Each picking column on our robot bolts down to a steel post, and I need the piece between them. Three per robot, 60 a year.

Datum is the post's axis, with x across the robot. Below is a 100 × 100 × 3 square steel tube, to which the piece is welded. Above sits the column's foot: 144 square and 12 thick, with clearance holes for M8 screws on a 120 square, and a hole and a slot for two 6 mm dowels at x ±60, y 0. The column must come back to the same place after service. It brings 400 N of weight and up to 130 N m of overturning moment.

Two cables, 7 and 3 mm, rise from the post into the foot near x 0, y −35. An M20 gland nut, 28 mm over its corners, is fitted inside the post from above. Afterwards a fender with a 150 mm square cut-out is lowered over everything.

The tube's walls lie inside the bolt square, so a flat plate has to carry the screws out to it. I make it 148 square, which still passes the fender's 150 cut-out, in 10 mm S235 that welds to the tube. It is laser-cut; threads and dowel holes follow on the machine.

130 N m over 120 mm is 1,080 N on a pair of screws, or 540 N each. The M8 threads go right through, so 10 mm gives 1.25 diameters of engagement and no nuts are needed where no spanner reaches. Each screw sits only about 16 mm from the tube's corner, so the plate hardly bends.

The dowel holes are 5.98 mm, a press fit: the pins stay here when the column comes off.

A 50 × 84 window with 12 mm corners lets the cables rise, and the gland nut and a hand tool go down.

CAD program (FreeCAD, mm):

```python
"""Pedestal pad."""

import FreeCAD as App
import Part
from FreeCAD import Vector

FOOT_SIZE = 144
FOOT_BOLTS = 120
PAD_T = 10
SIDES = (-1, 1)


def corners(wide, high):
    return [(u * wide / 2, v * high / 2) for u, v in ((1, 1), (-1, 1), (-1, -1), (1, -1))]


def rounded_block(wide, high, radius, depth):
    block = Part.makeBox(wide, high, depth, Vector(-wide / 2, -high / 2, -depth))
    upright = [e for e in block.Edges if abs(e.Vertexes[0].Z - e.Vertexes[-1].Z) > depth / 2]
    return block.makeFillet(radius, upright)


def drill(shape, places, d, depth):
    return shape.cut([Part.makeCylinder(d / 2, depth, Vector(x, y, -depth)) for x, y in places])


pad = rounded_block(FOOT_SIZE + 4, FOOT_SIZE + 4, 8, PAD_T)
pad = pad.cut(rounded_block(50, 84, 12, PAD_T))
pad = drill(pad, corners(FOOT_BOLTS, FOOT_BOLTS), 8, PAD_T)
pad = drill(pad, [(side * FOOT_BOLTS / 2, 0) for side in SIDES], 5.98, PAD_T)  # dowels

result = pad
Part.show(result)
```
